We need the left-hand gear of a 1:1 right-angle pair for the robot's wrist. The right-hand mate will be cut to suit your teeth.

Measure from the point where the two axes cross. The shaft is 35 in diameter, with a key 10 wide that stands 2.3 out of it. A stop on the shaft meets the gear's front at 33, and a shim of 45 outside diameter supports its back at 63. The shim's thickness is picked to set the backlash. In both its places the gear goes in through a 90 mm bore, already on its shaft.

It sees 90 N m at peak at 1400 rpm in one place, and 45 N m at 2950 rpm in the other, both in an oil bath and in both directions. Quiet running matters at that speed. 400 a year.

The 90 bore sets the size. Sixteen teeth of module 5 give a pitch diameter of 80 and 87 over the tips, which just passes. A 30° spiral brings the teeth in gradually, for quiet running at 12 m/s.

The teeth are about 16 wide. At their middle radius of 34 mm, 90 N m is 2.6 kN, which bends a tooth at roughly 120 MPa. Hardened 42CrMo4 carries that in both directions.

The blank is turned, the keyway broached and the spiral teeth milled. Then the teeth are hardened and superfinished and the bore is ground. At this speed the pair should also be lapped together by a gear cutter.

Behind the teeth a 56 hub gives the key its length. It steps down to 45 at the back, to match the shim. The keyway runs right through.

CAD program (CadQuery, mm):

```python
"""Left mitre gear."""

import math
import cadquery as cq


def polar(radius, angle):
    return radius * math.cos(math.radians(angle)), radius * math.sin(math.radians(angle))


LOW_KEYS = {35: (10, 6, 3.7)}  # DIN 6885-3, the low form, by shaft: width, height, depth in the shaft
SHIM_T = 1


def keyway_top(d):
    return d / 2 + LOW_KEYS[d][1] - LOW_KEYS[d][2] + 0.3


SLEEVE_FROM = 64
BACKLASH, PRESSURE_ANGLE = 0.2, math.radians(20)


def half_gap(module, teeth, radius):
    """Half the angle of an involute tooth gap at that radius, in degrees."""
    angle = math.acos(min(1, module * teeth / 2 * math.cos(PRESSURE_ANGLE) / radius))
    return math.degrees(math.pi / (2 * teeth) + BACKLASH / (module * teeth) + math.tan(angle) - angle - math.tan(PRESSURE_ANGLE) + PRESSURE_ANGLE)


MITRE_MODULE, MITRE_TEETH, MITRE_FRONT, MITRE_SPAN, STUB_D = 5, 16, 33, (0.66, 1.12), 35
SPIRAL_ANGLE = 30
LEFT_HAND = -1
MITRE_BACK = SLEEVE_FROM - SHIM_T  # the shim behind each gear sets its backlash


def mitre_point(cone, height):
    """On a mitre gear: at that share of the cone distance, that many modules above the pitch cone."""
    r, rise = MITRE_MODULE * MITRE_TEETH / 2, height * MITRE_MODULE / math.sqrt(2)
    return cq.Vector(r + rise, 0, r - rise) * cone


def mitre_blank(bore):
    toe, heel, back = mitre_point(0.72, 1), mitre_point(1, 1), MITRE_BACK
    return [
        (bore / 2, MITRE_FRONT + 0.5),
        (bore / 2 + 0.5, MITRE_FRONT),
        (toe.x + toe.z - MITRE_FRONT, MITRE_FRONT),
        (toe.x - 0.5, toe.z + 0.5),
        (toe.x + 0.6, toe.z + 0.5),
        (heel.x, heel.z),
        (heel.x, heel.z + 1),
        (heel.x + heel.z - 47, 48),
        (28, 48),
        (28, SLEEVE_FROM - 3),
        (bore / 2 + 5, SLEEVE_FROM - 3),
        (bore / 2 + 5, back),
        (bore / 2 + 0.5, back),
        (bore / 2, back - 0.5),
    ]


def mitre_gap(hand):
    """One tooth gap at the heel, by Tredgold: two flanks and a round root. Tip and root lie further from the apex than the pitch line, and so further along the spiral."""
    teeth, slant = MITRE_TEETH * math.sqrt(2), cq.Vector(1, 0, -1).normalized()
    r = MITRE_MODULE * teeth / 2
    flank = [polar(s, half_gap(MITRE_MODULE, teeth, s)) for s in (r + 1.3 * MITRE_MODULE, r + 0.2 * MITRE_MODULE, r - 0.62 * MITRE_MODULE)]
    corners = [*flank, (flank[2][0] - 0.89 * flank[2][1], 0), *((u, -v) for u, v in flank[::-1])]
    wound = [(u, v + u / math.sqrt(2) * math.radians(spiral_turn(math.hypot(r, u - r, v) / r, hand))) for u, v in corners]
    return (
        cq.Workplane(cq.Plane(mitre_point(1, 0) - slant * r, slant, cq.Vector(1, 0, 1)))
        .moveTo(*wound[0])
        .threePointArc(wound[1], wound[2])
        .threePointArc(wound[3], wound[4])
        .threePointArc(wound[5], wound[6])
        .close()
        .val()
    )


def spiral_turn(cone, hand):
    """How far a tooth has wound about the axis at that share of the cone distance."""
    return hand * math.degrees(math.tan(math.radians(SPIRAL_ANGLE)) * math.sqrt(2) * math.log(cone))


bore = STUB_D
hand = LEFT_HAND
origin, axis = cq.Vector(0, 0, 0), cq.Vector(0, 0, 1)

shares = [MITRE_SPAN[0] + (MITRE_SPAN[1] - MITRE_SPAN[0]) * k / 4 for k in range(5)]
gap = mitre_gap(hand)
cutter = cq.Solid.makeLoft([gap.scale(s).rotate(origin, axis, spiral_turn(s, hand)) for s in shares])
gaps = cq.Workplane().newObject([cutter.rotate(origin, axis, (k + 0.5) * 360 / MITRE_TEETH) for k in range(MITRE_TEETH)])

keyway = (
    cq.Workplane("XY", origin=(0, 0, MITRE_FRONT - 1))
    .box(keyway_top(bore), LOW_KEYS[bore][0], MITRE_BACK - MITRE_FRONT + 1, centered=(False, True, False))
)

result = (
    cq.Workplane("XZ")
    .polyline(mitre_blank(bore))
    .close()
    .revolve(360, (0, 0, 0), (0, 1, 0))
    .cut(gaps)
    .cut(keyway)
)
```
